A servo motor needs its type, voltage, current and serial number where a fitter can read them after years of warmth, oil mist and wiping. The place is one side of its black plastic rear cover, a nearly flat panel 19 mm along the motor and about 37 mm high, its rear edge rounded by 0.5 mm; a screw notch cuts into the panel from 12.7 mm below its centre line. Each motor takes one, 5,000 a year.

The text must outlast oil and wiping, so the label is polyester film with adhesive, which paper would not match. At 0.15 mm it lies down on the panel and offers little edge to catch.

Its width of 17 mm leaves 1 mm at each side of the 19 mm panel, so no edge hangs over the rounding, where it would start to peel. Centred on the panel, its height of 23 mm ends 11.5 mm below the middle, 1.2 mm short of the screw notch. The four corners are rounded by 0.5 mm, since sharp ones lift first. It is cut from the roll on a die.

CAD program (FreeCAD, mm):

```python
"""Rating label."""

import FreeCAD as App
import Part
from FreeCAD import Vector

FILM, LABEL_R = 0.15, 0.5
RATING_LABEL = (17, 23)

label = Part.makeBox(
    RATING_LABEL[0], RATING_LABEL[1], FILM, Vector(-RATING_LABEL[0] / 2, -RATING_LABEL[1] / 2, 0)
)
corners = [e for e in label.Edges if abs(e.BoundBox.ZLength - FILM) < 1e-4]
label = label.makeFillet(LABEL_R, corners)

result = label
Part.show(result)
```
